The control board hangs upright inside a body of perforated sheet, so splash and dust reach it. This part keeps them off.

Measure from the board's centre, x along it, y up. The board is 196 x 88 mm. Four posts with M4 threads stand on it at x ±90.07, y ±36, and end 35 mm above its front face. Plugs and looped leads rise up to 30 mm from that face. Behind the board is a flat plate, from x −107 to 107 and y −74 to 53, whose front lies 13 mm behind the board's front face. A 3 mm foam strip on the plate wants squeezing to 2 mm. Stay within the plate's outline.

About a dozen leads, up to 6 mm thick, arrive from below between x −75 and 70. Water must not collect. Five a year.

This is a five-sided box, and at five a year I print it in PETG, roof down, so that the walls rise without supports. It measures 206 x 119 mm and is 48 mm deep, with 1.5 mm walls and a 2 mm roof.

The roof rests on the four posts, and the depth follows from them: with the screws home, the rim stops 2 mm from the back plate and squeezes the foam by 1 mm. The posts set the squeeze, so the screws can't overdo it.

Inside, the board has 3.5 mm to spare at both ends and at the top. Below it are 24.5 mm, where the leads turn toward their plugs.

Besides the screw holes and four small drains, the only opening is a notch in the lower wall, 152 mm wide and 20 mm high from the rim. All the leads pass there, and water that reaches it leaves the same way. Being open at the rim, it lets the cover come off with every lead still plugged in.

With the notch alone, water could collect. The lower wall is level and runs on 26 mm from the notch to the roof, and over 23 mm to each end wall, so a pool would stand there when the robot leans that way on a slope. The lower wall therefore has a drain 5 mm square in each of its four corners, 3 mm from the end wall's inside and so just clear of the corner's rounding. Two lie flush with the roof's inside, because a hole set further in would leave a strip of water along the roof. The other two start 2 mm from the rim, so that the rim still presses on the foam there, and the foam beside it, which stands 1 mm higher than the rim, doesn't block them. The print bridges 5 mm over each drain without supports.

CAD program (FreeCAD, mm):

```python
"""Board cover. It is open only downward, where leads and water leave. Z counts from the board's back face, 2 mm behind its front face."""

import math
import FreeCAD as App
import Part
from FreeCAD import Vector


def cos(angle):
    return math.cos(math.radians(angle))


SIDES = (-1, 1)
CLEAR = {3: 3.4, 4: 4.5, 5: 5.5, 6: 6.6, 8: 9}  # ISO 273 clearance holes
MESH_PITCH = 8
MESH_ROW = MESH_PITCH * cos(30)
BOARD_PITCH = (26 * MESH_ROW, 9 * MESH_PITCH)
BOARD_T = 2
BOARD_POST = 12
BOARD_HOLES = [(a * BOARD_PITCH[0] / 2, b * BOARD_PITCH[1] / 2) for a in SIDES for b in SIDES]
COVER_L, COVER_FROM, COVER_TO, COVER_WALL, COVER_ROOF, COVER_POST, COVER_R = 206, -70, 49, 1.5, 2, 35, 4
BACK_T = 1
GASKET_GAP = 2
LEAD_NOTCH, LEAD_NOTCH_H = (-78, 74), 20
DRAIN, DRAIN_ASIDE, DRAIN_LIP = 5, 3, 2  # square; from the end wall's inside; from the rim
COVER_RIM = BACK_T + GASKET_GAP - BOARD_POST


def block(x0, x1, y0, y1, z0, z1):
    corner = Vector(min(x0, x1), min(y0, y1), min(z0, z1))
    return Part.makeBox(abs(x1 - x0), abs(y1 - y0), abs(z1 - z0), corner)


def rounded(box, radius):
    """A block with its upright edges rounded."""
    upright = [e for e in box.Edges if abs(e.Vertexes[0].Z - e.Vertexes[1].Z) > 1e-6]
    return box.makeFillet(radius, upright)


def cover_outline(out):
    return -COVER_L / 2 - out, COVER_L / 2 + out, COVER_FROM - out, COVER_TO + out


roof = BOARD_T + COVER_POST
cover = rounded(block(*cover_outline(0), COVER_RIM, roof + COVER_ROOF), COVER_R)
cover = cover.cut(rounded(block(*cover_outline(-COVER_WALL), COVER_RIM, roof), COVER_R - COVER_WALL))

for x, y in BOARD_HOLES:
    cover = cover.cut(Part.makeCylinder(CLEAR[4] / 2, COVER_ROOF + 2, Vector(x, y, roof - 1)))

cover = cover.cut(block(*LEAD_NOTCH, COVER_FROM, COVER_FROM + COVER_WALL, COVER_RIM, COVER_RIM + LEAD_NOTCH_H))
drain_end = COVER_L / 2 - COVER_WALL - DRAIN_ASIDE
for s in SIDES:
    for z in (COVER_RIM + DRAIN_LIP, roof - DRAIN):  # the upper pair is flush with the roof's inside
        cover = cover.cut(block(s * (drain_end - DRAIN), s * drain_end, COVER_FROM, COVER_FROM + COVER_WALL, z, z + DRAIN))

result = cover.removeSplitter()
Part.show(result)
```
